- Two of these, one on each handle, push small pliers open. They press on each other at the centre line. 6,000 a year.
- Each is fixed to the flat inner face of its handle by one pin, 1.4 mm thick with a 2.6 mm head. A soft cover over the root keeps it from turning.
- With the pliers open, the pin is 42.3 mm behind the pivot and 17.5 mm from the centre line, and the face slopes 25.5° to that line, closing toward the pivot.
- Each handle then swings 7.5° inward.
- A 3 mm screw crosses between the handles 13 mm behind the pivot; stay behind it.
- When open, the pair must clearly beat 16 N mm, the moment of a handle's weight about the pivot. When shut, it may ask no more than 3 N from a hand 75 mm behind the pivot.

The leaf leaves the handle at a 15° kink, runs straight to the centre line, and turns 40.5° on an 8 mm radius so that the two tips lie back to back. About 26 mm is free to bend, and the tip ends 16 mm behind the pivot when open. Closing brings it about 1 mm nearer the screw, still clear of it.

I use hard spring steel strip, 0.4 × 5 mm, with the kink formed 5° further than it sits. That gives about 2.5 N at the tips when open, or 2.5 × 16 = 40 N mm. Strip of 0.3 mm would give 17 N mm, barely the handle's weight. Shut, I estimate 1.4 N at the hand and 930 MPa at the kink, against 1,400 MPa for the strip.

It is pierced, blanked and formed in press tools. The 1.5 mm hole sits 6 mm from the kink, clear of the bend. A round tip and rounded root corners leave nothing sharp.

The model, in CadQuery:

```python
"""Leaf spring."""

from math import cos, radians, sin, tan
import cadquery as cq

OPEN = 15  # degrees between the members, at rest
CROTCH, SPLAY = (10, 0.7), 18
LEAF_T, LEAF_W, LEAF_R, LEAF_TAIL = 0.4, 5, 8, 0.9
KINK_AT, KINK, KINK_R = 30, 15, 3  # where it leaves the shank
LEAF_ROOT, LEAF_CORNER_R, LEAF_HOLE_AT, LEAF_HOLE_D = 8.5, 1, 6, 1.5  # riveted root
SHANK = cq.Location((*CROTCH, 0), (0, 0, 1), SPLAY)
LEAF_LINE = SHANK * cq.Location((KINK_AT, -LEAF_T / 2, 0), (0, 0, 1), KINK)
LEAF_TURN = SPLAY + OPEN / 2 + KINK  # the two tips lie back to back on the centre line
LEAF_Y = (cq.Location((0, 0, 0), (0, 0, 1), OPEN / 2) * LEAF_LINE).toTuple()[0][1]
LEAF_ARM = (LEAF_Y - LEAF_T / 2) / sin(radians(LEAF_TURN))
LEAF_END = LEAF_R * tan(radians(LEAF_TURN / 2)) + LEAF_TAIL


def heading(angle):
    """The direction -x, turned by angle about z."""
    return cq.Vector(-cos(radians(angle)), -sin(radians(angle)), 0)


def make_leaf_spring():
    """Its hole is on the Y axis, and its root lies against y = 0."""
    back, along, ahead = heading(0), heading(KINK), heading(KINK - LEAF_TURN)
    kink = cq.Vector(-LEAF_HOLE_AT, -LEAF_T / 2, 0)
    knee = kink + along * LEAF_ARM
    tip = knee + ahead * LEAF_END

    # Ends of the straights on the centre line, each with its direction
    kink_trim = KINK_R * tan(radians(KINK / 2))
    knee_trim = LEAF_R * tan(radians(LEAF_TURN / 2))
    stations = [
        (kink - back * LEAF_ROOT, back),
        (kink - back * kink_trim, back),
        (kink + along * kink_trim, along),
        (knee - along * knee_trim, along),
        (knee + ahead * knee_trim, ahead),
        (tip, ahead),
    ]
    h = LEAF_T / 2
    upper = [(p.x + d.y * h, p.y - d.x * h) for p, d in stations]
    lower = [(p.x - d.y * h, p.y + d.x * h) for p, d in stations]

    leaf = (
        cq.Workplane("XY")
        .moveTo(*upper[0])
        .lineTo(*upper[1])
        .tangentArcPoint(upper[2], relative=False)
        .lineTo(*upper[3])
        .tangentArcPoint(upper[4], relative=False)
        .lineTo(*upper[5])
        .lineTo(*lower[5])
        .lineTo(*lower[4])
        .tangentArcPoint(lower[3], relative=False)
        .lineTo(*lower[2])
        .tangentArcPoint(lower[1], relative=False)
        .lineTo(*lower[0])
        .close()
        .extrude(LEAF_W / 2, both=True)
        .faces(">X")
        .edges("|Y")
        .fillet(LEAF_CORNER_R)
    )
    # Round tip
    r = LEAF_W / 2
    tip_plane = cq.Plane(origin=tip, xDir=ahead, normal=cq.Vector(-ahead.y, ahead.x, 0))
    tip_cut = (
        cq.Workplane(tip_plane)
        .moveTo(-r, -r)
        .threePointArc((0, 0), (-r, r))
        .lineTo(r, r)
        .lineTo(r, -r)
        .close()
        .extrude(LEAF_W / 2, both=True)
    )
    hole = cq.Workplane("XZ").circle(LEAF_HOLE_D / 2).extrude(2 * LEAF_T, both=True)
    return leaf.cut(tip_cut).cut(hole)


result = make_leaf_spring()
```
